Needed: the large wheel that speeds up a hand-cranked telephone generator.

- It drives a brass pinion with 18 teeth, module 0.6 and 20° pressure angle, 7 mm wide, at 32.4 mm centres. The step-up is 5:1.
- It presses onto a steel hub with a knurled seat, 16.08 mm in diameter and 8.9 mm long, against an 18 mm shoulder.
- It normally turns four times a second. With the armature jammed, a hand can put 4 N·m through it.
- The cover's inside face is 30.6 mm from its axis.
- It is greased, indoors, and visitors see it when the cover is off. It should look like a wheel of about 1910.
- 1,000 a year.

The ratio and the pinion fix 90 teeth of module 0.6. The tips reach 27.6 mm, 3 mm clear of the cover.

Brass C360 turns and hobs cleanly and suits the period. At 4 N·m the tooth load is 4,000 / 27 = 148 N. On a 6 mm face that bends the teeth at about 93 MPa, which half-hard bar carries. The face is 1 mm narrower than the pinion's, so small errors in end position don't lose contact. Each tooth is thinned by 0.06 mm for backlash.

Four spokes 5 mm wide give the look and take about 40 g off a plain disc. The windows have 3 mm corners for an end mill. They leave a 5 mm wall round the bore to hold the press fit, and a rim 4.2 mm thick under the teeth. The bore is 16 mm, so the knurl bites.

CAD program (CadQuery, mm):

```python
"""Gear."""

from math import acos, cos, pi, radians, sin, tan
import cadquery as cq

MODULE = 0.6
GEAR_TEETH = 90
BACKLASH = 0.06
PRESSURE_ANGLE = 20
GEAR_W = 6
SPOKES, SPOKE_W, NAVE_R, RIM_R, SPOKE_FILLET = 4, 5, 13, 22, 3
SEAT_D = 16


def toothed(teeth):
    """The outline of an involute wheel, with a tooth on +x."""
    pitch, pressure = MODULE * teeth / 2, radians(PRESSURE_ANGLE)
    base, root, tip = pitch * cos(pressure), pitch - 1.25 * MODULE, pitch + MODULE

    def polar(r, angle):
        return r * cos(angle), r * sin(angle)

    def flank(r, side, turn):
        roll = acos(min(base / r, 1))
        angle = (pi * MODULE / 2 - BACKLASH) / (2 * pitch) + tan(pressure) - pressure - tan(roll) + roll
        return polar(r, turn + side * angle)

    step = 2 * pi / teeth
    wheel = cq.Workplane("XY").moveTo(*flank(root, -1, 0))
    for i in range(teeth):
        turn = i * step
        wheel = (
            wheel.threePointArc(flank(pitch, -1, turn), flank(tip, -1, turn))
            .threePointArc(polar(tip, turn), flank(tip, 1, turn))
            .threePointArc(flank(pitch, 1, turn), flank(root, 1, turn))
            .threePointArc(polar(root, turn + step / 2), flank(root, -1, turn + step))
        )
    return wheel.close()


spokes = (
    cq.Workplane("XY")
    .polarArray(NAVE_R, 0, 360, SPOKES)
    .rect(RIM_R, SPOKE_W)
    .extrude(GEAR_W)
)
windows = (
    cq.Workplane("XY")
    .circle(RIM_R)
    .circle(NAVE_R)
    .extrude(GEAR_W)
    .cut(spokes)
    .edges("|Z")
    .fillet(SPOKE_FILLET)
)

result = (
    toothed(GEAR_TEETH)
    .extrude(GEAR_W)
    .faces(">Z")
    .workplane(origin=(0, 0, 0))
    .hole(SEAT_D)
    .cut(windows)
)
```
